Where two copper bars end inside a drone's body, their 75.6 V must be out of reach. Take x along the bars from the body's middle and heights from halfway between its plates. The lower bar starts at height −15 and ends at x 189; the upper one ends at x 157. Cable lugs reach 20.5 mm to each side. Small bare lugs sit on the lower bar at x 110 and on the upper one at x 116, where a 7 mm fuse sticks out to one side. Cables of 6.5 mm leave both ways at x 164 and 180, centred up to height −3, and at x 132 and 148, up to 18. The floor is at −30; leads lie on it in ducts up to height −20.5. The top plate's upper face is at 33.4; it is open beyond x 110 and has M3 threads at x 103, 12 mm to each side. A circuit board starts at x 192, the canopy is at height 43, and two leads, 3.5 and 2.5 mm, pass overhead 16 mm off the middle. The hood goes on last; 200 a year.

Because the cables are already in place, the hood has to drop over them: a box open below, with slots that start at its lower edge. They are 8 mm wide for the 6.5 mm cables and end at height 1 for the lower bar and 22 for the upper.

It is printed in PA12, an insulator, since 200 a year wouldn't pay for a mould with these slots and clips.

The walls are 1.5 mm. An inside width of 45 mm leaves 2 mm beside the lugs. The end wall stands 1 mm beyond the lower bar and 0.5 mm short of the circuit board.

The roof runs back over the top plate to x 99 and takes two M3 screws there. That would leave the far end hanging, so a 12 mm wide foot on the end wall stands on the floor. Two clips on the roof hold the leads; their 2 mm mouths keep even the thinner one in.

Walls that ended level with the lower bar's underside would leave 15 mm above the floor, and a finger fits through that. They end at height −20 instead, which leaves 10 mm, less than the 12 mm of a test finger, and clears the ducts by 0.5 mm.

The side walls start at x 122 to clear the fuse. With that end open, a finger could get in from x 110 to the cable lugs, so a cross wall closes it. The wall drops over the bars by a notch 18 mm wide and up to height 14, which leaves 0.7 mm beside the coated bars and 1 mm above them.

From x 110 to 122 a finger still reaches the bars and the small lugs, so the hood alone does not put them out of reach. The bars' designer is asked for a 0.3 mm insulating epoxy coat, bare only under what is bolted on, and the wiring's designer for insulating caps on the small lugs, at most 1 mm thick, since the cross wall stands 2 mm from the upper one. A finger also fits in the 15 mm between the bars, where the upper bar's screws end bare, the small lug's 0.9 mm proud. The wiring's designer is asked for a dab of neutral-cure silicone on each of these ends, once all lugs are on and before the hood goes on. The head of the M5 screw that holds the upper bar at x 70 is live too, and only 35 mm in from the top plate's edge, so it is to be covered with the same silicone.

The model, in CadQuery:

```python
"""Busbar hood. From the middle of the body. Its roof is screwed to the top plate and its end wall stands on the floor; the arms' leads leave by slots."""

import cadquery as cq

CLEAR = {3: 3.4, 4: 4.5, 5: 5.5, 6: 6.6, 8: 9, 10: 11}
PLATE_T = 3.42
DECK = 30  # half the room between the plates
SKIN = DECK + PLATE_T
SIGNAL_D = 3.5
BAR_T = 6.35
POST_H = 15
MINUS_BAR = dict(arms=(164, 180), board=110, z=-DECK + POST_H, side=-1)
PLUS_BAR = dict(arms=(132, 148), board=116, z=-DECK + 2 * POST_H + BAR_T, side=1)
SHIELD_T, SHIELD_TAB = 1.5, 8  # walls and screw tabs of ducts and hoods
HOOD_X, HOOD_END, HOOD_W, HOOD_FOOT, HOOD_SLOT, HOOD_SCREW = 122, 191.5, 48, 12, 8, (103, 12)  # a hood over each end of the busbars and their lugs
HOOD_SKIRT, HOOD_NOTCH = -20, (18, 14)  # lower edge of its walls, which keeps fingers out; width and top of the notch for the busbars
CLIP_AT, CLIP_SIZE, CLIP_GAP = (148, 16), (6, 6.5, 6.5), 2  # two clips on its roof hold the leads that pass over it
CLIP_Z = SKIN + 5
LUGS = {"board": (4.3, 8, 0.8, 16, 3.3, 1.7, 5), "arm": (6.4, 11, 2, 26, 6.8, 4.8, 9), "pack": (6.4, 16, 2.4, 39, 10.6, 8.2, 15)}  # hole, palm width and thickness, length, tube, bore, barrel


def lug_mouth(kind):
    """How far from its screw a lug takes the lead, and how high above the busbar's underside."""
    return LUGS[kind][3] - LUGS[kind][1] / 2, BAR_T + LUGS[kind][4] / 2


start, skirt = HOOD_SCREW[0] - SHIELD_TAB / 2, HOOD_SKIRT
low = (False, True, False)

hood = cq.Workplane("XY", origin=(HOOD_X, 0, skirt)).box(HOOD_END - HOOD_X, HOOD_W, SKIN - skirt, centered=low)
hood = hood.cut(
    cq.Workplane("XY", origin=(HOOD_X + SHIELD_T, 0, skirt))
    .box(HOOD_END - HOOD_X - 2 * SHIELD_T, HOOD_W - 2 * SHIELD_T, SKIN - skirt, centered=low)
)
# the cross wall drops over the busbars
hood = hood.cut(
    cq.Workplane("XY", origin=(HOOD_X, 0, skirt))
    .box(SHIELD_T, HOOD_NOTCH[0], HOOD_NOTCH[1] - skirt, centered=low)
)
for bar in (MINUS_BAR, PLUS_BAR):
    rise = bar["z"] + lug_mouth("arm")[1] + LUGS["arm"][2] - skirt
    hood = hood.cut(
        cq.Workplane("XZ")
        .pushPoints([(x, skirt) for x in bar["arms"]])
        .slot2D(2 * rise + HOOD_SLOT, HOOD_SLOT, 90)
        .extrude(HOOD_W, both=True)
    )

foot = cq.Workplane("XY", origin=(HOOD_END - SHIELD_T, 0, -DECK)).box(SHIELD_T, HOOD_FOOT, skirt + DECK, centered=low)

roof = (
    cq.Workplane("XY", origin=(0, 0, SKIN))
    .moveTo((start + HOOD_END) / 2, 0)
    .rect(HOOD_END - start, HOOD_W)
    .pushPoints([HOOD_SCREW, (HOOD_SCREW[0], -HOOD_SCREW[1])])
    .circle(CLEAR[3] / 2)
    .extrude(SHIELD_T)
)

sides = (-CLIP_AT[1], CLIP_AT[1])
clips = (
    cq.Workplane("YZ", origin=(CLIP_AT[0], 0, 0))
    .pushPoints([(y, SKIN + SHIELD_T + CLIP_SIZE[2] / 2) for y in sides])
    .rect(*CLIP_SIZE[1:])
    .extrude(CLIP_SIZE[0] / 2, both=True)
)
bores = (
    cq.Workplane("YZ", origin=(CLIP_AT[0], 0, 0))
    .pushPoints([(y, CLIP_Z) for y in sides])
    .circle(SIGNAL_D / 2)
    .extrude(CLIP_SIZE[0], both=True)
)
gaps = (
    cq.Workplane("YZ", origin=(CLIP_AT[0], 0, 0))
    .pushPoints([(y, CLIP_Z + CLIP_SIZE[2] / 2) for y in sides])
    .rect(CLIP_GAP, CLIP_SIZE[2])
    .extrude(CLIP_SIZE[0], both=True)
)

result = hood.union(foot).union(roof).union(clips.cut(bores).cut(gaps))
```
